At the far end of a hot air curling barrel, fingers of the second hand need at least 12 mm to hold, and the same part shuts the barrel so that its air leaves sideways. The aluminium tube is 19 mm outside and 17.2 mm inside; four dimples, 90° apart and 3 mm below its end, are pressed inward after fitting and reach a radius of 8.15 mm, and the air slots stop 6.8 mm below the end. Finished curls slide off over this part, the air reaches 130 °C, a hand may push 30 N sideways, and 100,000 a year are needed.

Plastic conducts far less heat to the fingers than the aluminium tube, and PA6-GF30 keeps its shape in the hot air. The part is injection moulded as a hollow cap with a 1.8 mm roof, open toward the barrel so that the core can draw.

Its 17 mm spigot enters the bore with 0.1 mm of play all round. At 6.5 mm long it stays just clear of the slots. Four pockets take the dimples with 0.04 mm of bite, so the cap can neither turn nor pull off; they are undercuts, formed by two mould splits. A 2 mm notch in the spigot's end sets the pockets to the staking tool.

The exposed part is 15.2 mm long. It starts at the tube's 19 mm and narrows slightly toward a rounded edge, so it stands nowhere proud of the tube. A 0.4 mm groove marks the joint.

The model, in FreeCAD:

```python
"""Tip. Its origin is the middle of the spigot's end."""

from math import cos, radians, sin, sqrt, tan
import FreeCAD as App
import Part
from FreeCAD import Vector

BORE_DRAFT = 0.6
BARREL_R, BARREL_T = 9.5, 0.9
BARREL_BORE = BARREL_R - BARREL_T
BARREL_TOP = 172.5
DIMPLES, DIMPLE_Z, DIMPLE_DEPTH, DIMPLE_BALL = 4, 169.5, 0.45, 1.3
TIP_TOP, TIP_TOP_R, TIP_EDGE, TIP_CROWN, TIP_WALL = 187.7, 9.25, 1.2, 0.2, 1.8
REVEAL = 0.4  # the groove between tip and barrel
SPIGOT_L, SPIGOT_R, SPIGOT_BORE, SPIGOT_LEAD = 6.5, BARREL_BORE - 0.1, 7, 0.4
BITE, INDEX_W, INDEX_H = 0.04, 2, 0.8  # the dimples press into their pockets; a notch sets these to the staking tool
TIP_H = TIP_TOP - BARREL_TOP + SPIGOT_L


def slope(angle):
    return tan(radians(angle))


def ring(shape, z):
    """The edge that runs round the axis at height z."""
    return min(shape.Edges, key=lambda edge: edge.BoundBox.Center.distanceToPoint(Vector(0, 0, z)))


roof, neck = TIP_H - TIP_WALL, BARREL_R - REVEAL
crown_r = (TIP_TOP_R**2 + TIP_CROWN**2) / (2 * TIP_CROWN)
crown_mid = Vector(TIP_TOP_R / 2, 0, TIP_H - crown_r + sqrt(crown_r**2 - (TIP_TOP_R / 2) ** 2))

points = [Vector(x, 0, z) for x, z in [
    (0, TIP_H), (0, roof), (SPIGOT_BORE - roof * slope(BORE_DRAFT), roof), (SPIGOT_BORE, 0),
    (SPIGOT_R - SPIGOT_LEAD, 0), (SPIGOT_R, 2 * SPIGOT_LEAD), (SPIGOT_R, SPIGOT_L), (neck, SPIGOT_L),
    (neck, SPIGOT_L + REVEAL), (BARREL_R, SPIGOT_L + REVEAL), (TIP_TOP_R, TIP_H - TIP_CROWN),
]]
crown = Part.Arc(points[-1], crown_mid, points[0]).toShape()
profile = Part.Wire(Part.makePolygon(points).Edges + [crown])
tip = Part.Face(profile).revolve(Vector(0, 0, 0), Vector(0, 0, 1), 360)
tip = tip.makeFillet(TIP_EDGE, [ring(tip, TIP_H - TIP_CROWN)])
tip = tip.makeFillet(TIP_WALL / 3, [ring(tip, roof)])

# a pocket for each dimple, and the notch that the staking mandrel picks up
pocket_r = BARREL_R + DIMPLE_BALL - DIMPLE_DEPTH + BITE
pocket_z = DIMPLE_Z - BARREL_TOP + SPIGOT_L
pockets = []
for i in range(DIMPLES):
    angle = radians((180 + 360 * i) / DIMPLES)
    centre = Vector(pocket_r * cos(angle), pocket_r * sin(angle), pocket_z)
    pockets.append(Part.makeSphere(DIMPLE_BALL + BARREL_T, centre))
notch = Part.makeBox(
    INDEX_W, SPIGOT_R, 2 * INDEX_H, Vector(-INDEX_W / 2, SPIGOT_BORE - SPIGOT_R / 2, -INDEX_H)
)

result = tip.cut(pockets).cut(notch)
Part.show(result)
```
